The upper arms of a wheelchair lift are steel channels, open at the outer end, where a cylinder's eye turns on the same pin as the arm. This part closes that end so that fingers cannot reach the eye from above or in front.

Datum: the pin's axis, with the arm running back from it.

- The channel's web lies 29 to 34 mm above the axis and stops 8 mm short of it. Its inner face is flat over 40 mm of width.
- Two 5.2 mm rivet holes are in the web, 26 and 49 mm behind the axis.
- The eye sweeps a radius of 27.5 mm. Only its corners on the rod's side reach that far: it swings about 10° against the arm, and its top stays within 23 mm above the axis.
- The post that carries the pin has a wall 42 mm from the axis, which passes over the arm's end as the arm swings.
- Below the arm's centre line the end stays open.
- Knocks, rain and salt; no working load.
- 4,000 a year.

A curved cover with a flat tongue suits moulding, and 4,000 a year justifies a simple tool. PA6 takes knocks and needs no paint.

The cover is an arc about the pin, 35 mm outside and 32 mm inside. That clears the eye by 4.5 mm and the passing post wall by 7 mm. It runs from the top down to 10° above the arm's centre line, about 6 mm above the pin's height.

At the web's end it steps down and becomes a tongue that lies against the web's inner face and takes both rivets. The tongue's underside is 26 mm above the axis, 3 mm clear of the eye's top. The outside stands 1 mm proud of the web. The width is 39 mm at the pin's height and, with the draft, 38 mm at the tongue, so the tongue sits on the 40 mm flat and does not ride up the bend radii.

The wall is about 3 mm throughout. The sides have 1° of draft, and the shape leaves the mould straight up and down without slides.

CAD program (CadQuery, mm):

```python
"""Arm cap."""

import math

import cadquery as cq

ARM_T = 5
UPPER_BACK = 34
CAP_RIVETS, CAP_FROM, CAP_W, CAP_WALL = (-26, -49), -8, 39, 3
DRAFT = 1


def polar(r, angle):
    a = math.radians(angle)
    return r * math.cos(a), r * math.sin(a)


under, wall = UPPER_BACK - ARM_T, CAP_WALL
outer, inner = UPPER_BACK + 1, UPPER_BACK + 1 - wall

profile = (
    cq.Workplane("XZ")
    .moveTo(0, outer)
    .threePointArc(polar(outer, 50), polar(outer, 10))
    .lineTo(*polar(inner, 10))
    .threePointArc(polar(inner, 50), (0, inner))
    .lineTo(CAP_FROM + 3.7, inner)
    .lineTo(CAP_FROM + 3.2, under - wall)
    .lineTo(-57, under - wall)
    .lineTo(-57, under)
    .lineTo(CAP_FROM + 0.5, under)
    .lineTo(CAP_FROM + 1, outer)
    .close()
)
drafted = cq.Workplane("XY").rect(140, CAP_W).extrude(40, taper=DRAFT)
rivets = (
    cq.Workplane("XY")
    .workplane(offset=under)
    .pushPoints([(x, 0) for x in CAP_RIVETS])
    .circle(5.2 / 2)
    .extrude(10, both=True)
)

result = profile.extrude(CAP_W, both=True).intersect(drafted).cut(rivets)
```
